This is the removable middle of the cart's load deck. It fills a 402 x 662 mm opening with 6 mm corner radii, flush with the deck around it, and its supports lie 5 mm below the surface.

From the opening's centre, with y lengthwise, supports run right across at y -331 to -279, 39 to 69, and 309 to 331. Small tabs support both sides at y = 0. M6 threads are at x ±187 and y 0 and ±317. Nothing may stand proud, as crates slide over it.

It must carry 100 kg anywhere. One person lifts it off by a bought folding handle at the centre: flange 120 x 74 x 2.5, body 98 x 53, four M4 screws at 108 x 62. Keep it light. We build 150 a year.

The supports set the thickness at 5 mm. In aluminium 5052-H32 the plate weighs about 3.4 kg; in steel it would be near 10 kg, too much to lift off often by one small handle.

The largest clear gap is 318 mm. With 981 N on a line across its middle, the stress is 47 MPa. At the edge of the handle's opening, with the load there, it is about 44 MPa. Both are far below yield. With the load on a 100 mm square at a long edge, midway along that gap, only about half the width bears it: the stress doubles to 94 MPa, still below the 160 MPa at which this sheet may yield.

The plate is 400 x 660 mm, which leaves 1 mm all round. The outline and the 99 x 54 mm handle opening are laser-cut. A seat 121 x 75 mm is then milled 2.5 mm deep, so that the handle's flange lies flush. Six holes are countersunk for M6 heads, which need 3.4 mm of the 5 mm.

The model, in CadQuery:

```python
"""Deck plate."""

import cadquery as cq

PLATE_W = 400
PLATE_L = 660
PLATE_T = 5
PLATE_SCREWS = (374, 317)
HANDLE = (120, 74)
HANDLE_T = 2.5
HANDLE_SCREWS = (108, 62)
HANDLE_CUT = (99, 54)
CLEAR = {3: 3.4, 4: 4.5, 5: 5.5, 6: 6.6, 8: 9}  # ISO 273 clearance holes
SUNK = 2.24  # ISO 10642 head, in diameters


def rounded(width, length, radius, depth):
    """A block with rounded corners, from z = 0 down."""
    return cq.Workplane("XY").rect(width, length).extrude(-depth).edges("|Z").fillet(radius)


PLATE_HOLES = [(s * PLATE_SCREWS[0] / 2, k * PLATE_SCREWS[1]) for k in (-1, 0, 1) for s in (-1, 1)]
HANDLE_SEAT = (HANDLE[0] + 1, HANDLE[1] + 1, 5.5)

plate = (
    rounded(PLATE_W, PLATE_L, 5, PLATE_T)
    .cut(rounded(*HANDLE_CUT, 3, PLATE_T))
    .cut(rounded(*HANDLE_SEAT, HANDLE_T))  # the handle lies flush
    .faces(">Z")
    .workplane(origin=(0, 0, 0))
    .rect(*HANDLE_SCREWS, forConstruction=True)
    .vertices()
    .hole(CLEAR[4])
    .faces(">Z")
    .workplane(origin=(0, 0, 0))
    .pushPoints(PLATE_HOLES)
    .cskHole(CLEAR[6], 6 * SUNK, 90)
)

result = plate
```
